The innermost stage of a lift mast has two upright rails that must stay parallel while a fork carriage runs between them. This tie joins them from behind.

Datum: the plane of the rails' rear flanges, and the mast's centre line.
- Each rail's rear flange is 80 mm wide, from 244 to 324 mm off the centre line.
- A lift cylinder and its chain move up and down between the rails, and reach 124 mm behind the datum plane.
- Hoses run from 151 mm behind it, and other chains from 158 mm.
- One tie in three stands below the rails' ends, on the stage's flat foot plate.
- A pallet 60 mm off centre pushes one rail sideways with 1.7 kN; a single tie should bear that.

The mast is painted and works indoors. 120 ties are needed a year.

A straight bar would cut through the cylinder's path, so the tie has to go round it, in the 27 mm between that chain and the hoses. A U of flat steel does that. Its back is 15 mm thick and lies from 130 to 145 mm behind the flanges, with 6 mm to the chain inside and 6 mm to the hoses outside.

The legs run straight forward and end on the flanges. The U is 516 mm wide, so each leg's end lands on the flange's inner edge, where it can be welded. The lowest tie is welded to the foot plate by its lower edge instead.

A sideways push bends the legs: 1700 N x 137 mm is 233 N m. At 140 mm high and 15 thick that gives 44 MPa, low for S235. Mild steel also bends easily at this thickness, to an inside radius of 24 mm. Each tie is one laser-cut strip with two bends, with no corner welds that could crack.

The part in build123d (millimetres):

```python
"""Inner tie. The mast's centre line is at x = 0 and the rails' rear flanges at y = 1740, with y running forward; z = 0 is the tie's lower edge."""

from math import copysign
from build123d import *

SHEET = 3
BEND_R = 3
OUTER_Y = 1560
STAGGER = 90
INNER_Y = OUTER_Y + 2 * STAGGER
TIE_T, TIE_R, TIE_H = 15, 24, 140
INNER_TIE_Y = 1595
INNER_TIE_X = 258
CUT = Mode.SUBTRACT


def rear(y=0):
    """Sketches in x and z, and looks backward, toward -y."""
    return Plane.XZ.offset(-y)


def box(u0, u1, v0, v1, r=0):
    return [(u0, v0, r), (u1, v0, r), (u1, v1, r), (u0, v1, r)]


def figure(plane, corners):
    """A sketch through the corners (u, v) or (u, v, radius)."""
    with BuildSketch(plane) as sketch:
        Polygon(*[c[:2] for c in corners], align=None)
        for u, v, r in (c for c in corners if len(c) > 2 and c[2]):
            fillet(sketch.vertices().sort_by_distance((u, v, 0))[0], r)
    return sketch.sketch


def discs(plane, spots, d):
    with BuildSketch(plane) as sketch:
        with Locations(*spots):
            Circle(d / 2)
    return sketch.sketch


def pad(plane, corners, height, mode=Mode.ADD):
    extrude(figure(plane, corners), amount=height, dir=plane.z_dir, mode=mode)


def boss(plane, spots, d, height, mode=Mode.ADD):
    extrude(discs(plane, spots, d), amount=height, dir=plane.z_dir, mode=mode)


def holes(plane, spots, d, reach=70):
    boss(plane.offset(-reach), spots, d, 2 * reach, CUT)


def flange(plane, a, b, angle, t=SHEET, r=BEND_R):
    """The plane of a flange that is bent up (down, if negative) from the edge a-b, with the sheet to the left of it.
    Its u runs from b to a, and its v away from the bend."""
    start, end = plane.from_local_coords(b), plane.from_local_coords(a)
    along = (end - start).normalized()
    hinge = start + plane.z_dir * (t + r if angle > 0 else -r)
    swing = Axis((0, 0, 0), along)
    return Plane(origin=hinge + (start - hinge).rotate(swing, angle), x_dir=along, z_dir=plane.z_dir.rotate(swing, angle))


def fold(plane, a, b, angle, leg, t=SHEET, r=BEND_R):
    """Adds the bend and its flange: leg is a flat length, or the corners from a round to b. Gives the flange's plane."""
    start, end = plane.from_local_coords(b), plane.from_local_coords(a)
    along, width = (end - start).normalized(), (end - start).length
    edge = Plane(origin=start, x_dir=along, z_dir=along.cross(plane.z_dir))
    hinge = start + plane.z_dir * (t + r if angle > 0 else -r)
    revolve(figure(edge, box(0, width, 0, t)), Axis(hinge, along * copysign(1, angle)), abs(angle))
    new = flange(plane, a, b, angle, t, r)
    pad(new, [(0, 0), (width, 0), *(leg if isinstance(leg, list) else [(width, leg), (0, leg)])], t)
    return new


def piece(builder):
    return builder.part.solid()


def u_tie(y, half, height, leg, t=TIE_T, r=TIE_R):
    """A tie bent to a U, its back at y; leg: where its legs end in y, or their corners in y and z."""
    flat, start = half - r - t, y + r + t
    corners = [(height - c[1], c[0] - start, *c[2:]) for c in leg] if isinstance(leg, list) else leg - start
    pad(rear(y + t), box(0, flat, 0, height), t)
    fold(rear(y + t), (flat, 0), (flat, height), -90, corners, t, r)
    mirror(about=Plane.YZ)


def tie_holes(y, z, drilled):
    """drilled: the places (x, z) in the product for each diameter, on a tie that begins at z."""
    for d, spots in drilled.items():
        holes(rear(y), [(u, v - z) for u, v in spots], d, 20)


y = INNER_TIE_Y
half = INNER_TIE_X
height = TIE_H
end = INNER_Y
z = 0
drilled = None

with BuildPart() as tie:
    u_tie(y, half, height, end)
    tie_holes(y, z, drilled or {})

result = piece(tie)
```
